Fixed part of a small outrunner motor on a drone: it holds the bearings and the stator, and bolts to the arm. Heights are in mm from the mounting face.

- Two MR52 bearings, 2 × 5 × 2.5, the upper one ending at 11.6, the lower one at 0. The 2 mm shaft passes both.
- Stator: bore 6.44, from 5.6 to 11.6, bonded on. Its winding reaches down to 4.1, and the air gap to the magnets is only 0.25.
- Arm: a well Ø21.3 with a 1.6 floor; M2 × 4 screws from below, two on Ø16 at 45° and 225°, two on Ø12 at 135° and 315°.
- Lead sleeve Ø4.06, 7.4 from the axis at 180°.
- Loads: 3 N thrust, 0.032 N m torque, speeds to 13,680 rpm, warm winding.
- 240,000 a year.

With a 0.25 mm air gap, the two bearing seats must share one axis. I turn tube and seats in a single chucking from 6061-T6, which also leads heat from the winding into the foot. A small back-boring tool cuts the lower seat through the bore. The foot is faced in a second chucking, and the holes are drilled in a jig, the four for the screws tapped M2.

The seats are 4.99 mm, a 0.01 mm press on the bearings, 2.5 mm deep at each end. The bearings also get retaining compound: over 60 K of warming the aluminium seat grows about 0.004 mm more than the steel ring, and with the tolerances that can use up the press. Between them the bore narrows to 4.4 mm, so that each bearing stops on a shoulder.

Outside, the tube is 6.4 mm for the stator, which leaves 0.7 mm of wall round the upper seat; the lower one lies in the foot. A 7.4 mm shoulder sets the stator at 5.6 mm.

The foot is 21 mm across and 2.6 mm thick. Of each 4 mm screw 2.4 mm enters it, so the tip never reaches the winding, which starts 1.5 mm above.

The model, in OpenSCAD:

```openscad
// Motor base. Foot and bearing tube of the motor.

$fn = 96;

BASE_D = 21;
BASE_T = 2.6;
TUBE_D = 6.4;
SHOULDER_D = 7.4;
FOOT_HOLES = [16, 12];
LEAD_HOLE_D = 4.1;
LEAD_HOLE_R = 7.4;
STATOR_Z = 5.6;
STATOR_H = 6;
BEARING_D = 5;
BEARING_W = 2.5;
BEARING_SEAT = BEARING_D - 0.01;
SHAFT_WAY = 4.4;
TUBE_Z = STATOR_Z + STATOR_H;
eps = 0.01;

module foot_holes() {
    for (k = [0:3])
        rotate(45 + 90 * k)
            translate([FOOT_HOLES[k % 2] / 2, 0])
                circle(1);
}

// The motor base's outside from the tube's end to the foot.
base_outside = [
    [TUBE_D / 2 - 0.2, TUBE_Z],
    [TUBE_D / 2, TUBE_Z - 0.2],
    [TUBE_D / 2, STATOR_Z],
    [SHOULDER_D / 2, STATOR_Z],
    [SHOULDER_D / 2, BASE_T],
    [BASE_D / 2 - 0.2, BASE_T],
    [BASE_D / 2, BASE_T - 0.2],
    [BASE_D / 2, 0]
];

r = BEARING_SEAT / 2;
way = SHAFT_WAY / 2;

module base() {
    difference() {
        rotate_extrude()
            polygon(concat(base_outside, [
                [r + 0.15, 0],
                [r, 0.15],
                [r, BEARING_W],
                [way, BEARING_W],
                [way, TUBE_Z - BEARING_W],
                [r, TUBE_Z - BEARING_W],
                [r, TUBE_Z - 0.15],
                [r + 0.15, TUBE_Z]
            ]));
        translate([0, 0, -eps])
            linear_extrude(BASE_T + 2 * eps) {
                foot_holes();
                translate([-LEAD_HOLE_R, 0])
                    circle(d = LEAD_HOLE_D);
            }
    }
}

base();
```
